Behind a welding robot's elbow a belt drive must be closed off, and the torch cable's coupling must be held on the forearm's axis. Take that axis as origin, y toward the motor and z up. The elbow's flat edge follows a 76.5 mm radius round the origin, joined to 24 mm corners centred at (137, ±30). Its M4 threads are at (0, ±70), (-60.6, ±35) and (154, ±24). A rubber gasket, squeezed to 1 mm, lies between this edge and the cover's rim. Measured back from the cover's rim, the motor shaft reaches 3 mm and a loop of 8 mm leads 19.5 mm. The coupling has a 48 mm flange 2 mm thick, an M40 body reaching 11 mm beyond it, and a nut 46 mm across flats and 5 mm thick. The cable may tug with 200 N. Spatter and fume surround it. The yearly number is 400.

A shallow bowl of this outline, with a firm seat for the coupling, suits a sand casting in A356. It is moulded rim down, and 400 a year pay for a pattern but not for a die.

The inside is 22 mm deep, so the leads clear the floor by 2.5 mm. The floor is 4 mm thick, the side walls are about 4.3 mm, and the sides lean 16°.

On the axis a raised ring, 3 mm proud of the back, carries the coupling. Its flange sinks into a 2 mm seat, the body passes a 40.2 mm hole, and the nut bears on a 60 mm spot face. That leaves 5 mm of metal clamped between them.

Six columns along the wall take the M4 screws. Their heads sit 11 mm from the rim in 9 mm pockets, which break out through the sloping sides. Straight columns would tear the sand over their 22 mm when the pattern is drawn, so these have 1.5° of draft, from 13 mm across at the rim to 14.2 mm at the floor. The coupling's hole, cast at about 33 mm and then bored, has the same draft. Only the rim, the seats of coupling and nut, and the holes are machined.

The model, in CadQuery:

```python
"""Elbow rear cover. The forearm's axis runs along x at y = 0, z = 200; the rim is at x = 88 and the back faces -x."""

import math
import cadquery as cq

ELBOW_RISE = 200
CASE_DRAFT, RING_DRAFT, DRAFT = 16, 8, 1.5
CLEAR = {4: 4.5}
GASKET_T = 1
BARREL_R = 76.5
BARREL_REAR = 89
J4_MOTOR_Y = 113
COVER_WALL = 4.5
COVER_LUG = 11
REAR_BACK, REAR_RING_D, REAR_RING = 62, 66, 59
COUPLING_D, COUPLING_FLANGE, COUPLING_SEAT, COUPLING_NUT = 40, 48, 2, REAR_BACK + 4


def polar(r, angle, about=(0, 0)):
    return about[0] + r * math.cos(math.radians(angle)), about[1] + r * math.sin(math.radians(angle))


def inset(circles, by):
    return [(u, v, r - by) for u, v, r in circles]


def arcs(circles):
    """For each circle of an outline: where the band meets it, the middle of its arc, and where it leaves."""
    headings = []
    for (u, v, r), (u2, v2, r2) in zip(circles, circles[1:] + circles[:1]):
        spread = (r2 - r) / math.hypot(u2 - u, v2 - v)
        headings.append(math.degrees(math.atan2(v2 - v, u2 - u) - math.asin(spread)))
    out = []
    for (u, v, r), come, go in zip(circles, headings[-1:] + headings[:-1], headings):
        sweep = (go - come) % 360
        out.append([polar(r, come - 90 + sweep * f, (u, v)) for f in (0, 0.5, 1)])
    return out


def outline(level, circles):
    """The band around the circles, at that x."""
    first, *others = arcs(circles)
    band = cq.Workplane("YZ", origin=(level, 0, 0)).moveTo(*first[0]).threePointArc(*first[1:])
    for start, middle, end in others:
        band = band.lineTo(*start).threePointArc(middle, end)
    return band.close().val()


J4_AT = (0, ELBOW_RISE)
BELT_CASE = [(*J4_AT, BARREL_R), (J4_MOTOR_Y + 24, ELBOW_RISE - 30, 24), (J4_MOTOR_Y + 24, ELBOW_RISE + 30, 24)]
REAR_SPOTS = [*(polar(70, a, J4_AT) for a in (90, 150, 210, 270)), (J4_MOTOR_Y + 41, ELBOW_RISE + 24), (J4_MOTOR_Y + 41, ELBOW_RISE - 24)]
REAR_RIM = BARREL_REAR - GASKET_T


def belt_case(wall, back, front, radius):
    """The drafted belt case, inset by the wall, with its back edge rounded."""
    lean = math.tan(math.radians(CASE_DRAFT))
    sections = [outline(x, inset(BELT_CASE, wall + (REAR_RIM + 2 - x) * lean)) for x in (back, front)]
    return cq.Workplane(obj=cq.Solid.makeLoft(sections, True)).faces("<X").edges().fillet(radius)


def rear_cover_skin():
    ring = (
        cq.Workplane("ZY", origin=(REAR_BACK + 1, *J4_AT))
        .circle(REAR_RING_D / 2 + 0.7)
        .extrude(REAR_BACK + 1 - REAR_RING, taper=RING_DRAFT)
    )
    return belt_case(0, REAR_BACK, REAR_RIM, 9).union(ring)


def rear_cover_core():
    # columns, 13 across at the rim
    columns = (
        cq.Workplane("YZ", origin=(REAR_BACK, 0, 0))
        .pushPoints(REAR_SPOTS)
        .circle(7.2)
        .extrude(REAR_RIM + 3 - REAR_BACK, taper=DRAFT)
    )
    return belt_case(COVER_WALL, COUPLING_NUT, REAR_RIM + 2, 5).cut(columns)


cover = rear_cover_skin().cut(rear_cover_core())

# coupling seat and bore
cover = (
    cover.copyWorkplane(cq.Workplane("ZY", origin=(REAR_RING, *J4_AT)))
    .pushPoints([(0, 0)])
    .cboreHole(COUPLING_D + 0.2, COUPLING_FLANGE + 0.5, COUPLING_SEAT)
)

# screw holes, sunk from the back
cover = (
    cover.copyWorkplane(cq.Workplane("ZY", origin=(REAR_BACK, 0, 0)))
    .pushPoints([(z, y) for y, z in REAR_SPOTS])
    .cboreHole(CLEAR[4], 9, REAR_RIM - COVER_LUG - REAR_BACK)
)

result = cover
```
